We need the lid over the dust bin and water tank of a robot vacuum, 100,000 a year. Measure from the robot's centre, y to the rear, z from the floor.

The lid lies on a deck at z = 77, inside a raised rim of radius 158.5 whose top is at z = 80. In front it meets a fixed panel that ends at y = 18. Two hinge seats are at x = ±48, y = 12, z = 77. Each is a slot 24.4 long and 3.3 wide, with a gap of 16.6 in its middle. The panel is screwed on over the slots and closes them from above; at each gap it has a notch 16.6 wide, from y = 7.2 to its rear edge. An 8 × 3 magnet in the deck at (0, 127), its face at z = 75.2 in a recess 11.6 wide, holds the lid shut. The deck has a finger dish, 18 wide, at (0, 146.5). The bin's cover lies flush with the deck, and the stub of its moulding gate at (0, 62) needs a dimple over it, 7 wide and 0.8 deep.

Open, the lid leans past upright on a turret of radius 37, centred at y = -32, which it touches near z = 95. Someone may then push its far edge with 16 N, which is what tips the robot.

The push on the open lid settles the material. 16 N acts 146 mm from the hinge, and the turret stops the lid only about 19 mm from it, so the turret pushes back with 16 × 146 / 19 = 123 N. The hinges take the difference, 107 N.

I injection mould the lid in polycarbonate, with the hinge in one piece. Each of two knuckles, 16 wide, carries a 3 mm trunnion at both ends. That is 27 N on each trunnion, about 2 mm out: 54 N mm / 2.65 mm³ = 20 MPa, which polycarbonate bears well.

The rest is a plate 2.8 thick, with a narrow rim 0.2 deep that sits on the deck. Its top is flush with the raised rim at z = 80, with the upper edge rounded 0.6. A boss under the plate holds a second 8 × 3 magnet, 0.3 above the one in the deck. An opening 17 × 12 over the dish lets a fingertip hook under the lid.

The model, in build123d:

```python
"""Lid. Open, it leans on the turret, and bears the 16 N push at its edge that tips the robot."""

import math
from build123d import *

THIN = 1.6
RIB = 1.2
DRAFT = 1.0
SIDES = (1, -1)  # left, right
DECK_TOP = 77
TOP = 80
PANEL_R = 158
LID_Y = 19
HINGE_Y = 12
HINGE_X = 48
KNUCKLE = 16
TRUNNION = 3
LID_T, LID_GRIP, LID_CATCH, MAGNET, MAGNET_Z, MAGNET_GAP = 2.8, (0, 146.5), (0, 127), (8, 3), 75.2, 0.3
BIN_CATCH = 62
GATE_RELIEF = (7, 0.8)  # width and depth of a dimple that clears the stub of a neighbour's gate


def rect(x0, x1, y0, y1, r=0):
    with BuildSketch() as sketch:
        with Locations(((x0 + x1) / 2, (y0 + y1) / 2)):
            RectangleRounded(abs(x1 - x0), abs(y1 - y0), r) if r else Rectangle(abs(x1 - x0), abs(y1 - y0))
    return sketch.sketch


def oblong(width, depth, r=0, at=(0, 0)):
    return rect(at[0] - width / 2, at[0] + width / 2, at[1] - depth / 2, at[1] + depth / 2, r)


def circle(d, *centres):
    with BuildSketch() as sketch:
        with Locations(*(centres or [(0, 0)])):
            Circle(d / 2)
    return sketch.sketch


def inset(outline, by):
    with BuildSketch() as sketch:
        add(outline)
        offset(amount=-by, kind=Kind.INTERSECTION)
    return sketch.sketch


def both(outline):
    """An outline on the left side, and its mirror image on the right."""
    with BuildSketch() as sketch:
        add(outline)
        mirror(about=Plane.YZ)
    return sketch.sketch


def prism(sketch, z0, z1, draft=DRAFT):
    """The sketch at z0, extruded to z1; it narrows on the way by the draft."""
    way, solids = (0, 0, math.copysign(1, z1 - z0)), []
    for face in sketch.faces():
        solid = extrude(Pos(0, 0, z0) * face, abs(z1 - z0), dir=way, mode=Mode.PRIVATE).solid()
        if draft:
            walls = [f for f in solid.faces() if f.bounding_box().size.Z > 1e-3]
            solid = solid.draft(walls, Plane((0, 0, z0), z_dir=way), draft)
        solids.append(solid)
    return Part(solids)


def along_x(sketch, x0, x1, draft=0):
    """A sketch in (y, z), extruded along x."""
    return Plane.YZ.location * prism(sketch, x0, x1, draft)


def pad(sketch, z0, z1, draft=DRAFT):
    add(prism(sketch, z0, z1, draft))


def pocket(sketch, z0, z1, draft=DRAFT):
    cut(prism(sketch, z0, z1, draft))


def pierce(sketch, z0, z1):
    pocket(sketch, z0, z1, 0)


def cut(solid):
    add(solid, mode=Mode.SUBTRACT)


outline = circle(2 * PANEL_R) & rect(-170, 170, LID_Y, 170)
under, r = TOP - LID_T, TOP - DECK_TOP
with BuildPart() as lid:
    pad(outline, DECK_TOP, TOP, 0)
    fillet(lid.edges().group_by(Axis.Z)[-1], 0.6)
    pierce(inset(outline, THIN), DECK_TOP, under)
    pad(both(rect(106, 106 + RIB, LID_Y + 1, 116)), under, DECK_TOP, 0)
    pad(circle(MAGNET[0] + 2.8, LID_CATCH), under, MAGNET_Z + MAGNET_GAP)
    pierce(circle(MAGNET[0] + 0.1, LID_CATCH), MAGNET_Z, MAGNET_Z + MAGNET_GAP + MAGNET[1])
    pierce(Pos(0, 1.5) * oblong(17, 12, 5.5, LID_GRIP), DECK_TOP, TOP)  # a fingertip hooks in here
    pocket(circle(GATE_RELIEF[0], (0, BIN_CATCH)), under, under + GATE_RELIEF[1], 45)  # clears the gate of the bin's cover
    for s in SIDES:
        x = s * HINGE_X
        add(along_x(circle(2 * r, (HINGE_Y, DECK_TOP)) + rect(HINGE_Y, LID_Y + 1, DECK_TOP, TOP), x - KNUCKLE / 2, x + KNUCKLE / 2))
        add(along_x(circle(TRUNNION, (HINGE_Y, DECK_TOP)), x - KNUCKLE / 2 - 4, x + KNUCKLE / 2 + 4))

result = lid.part
```
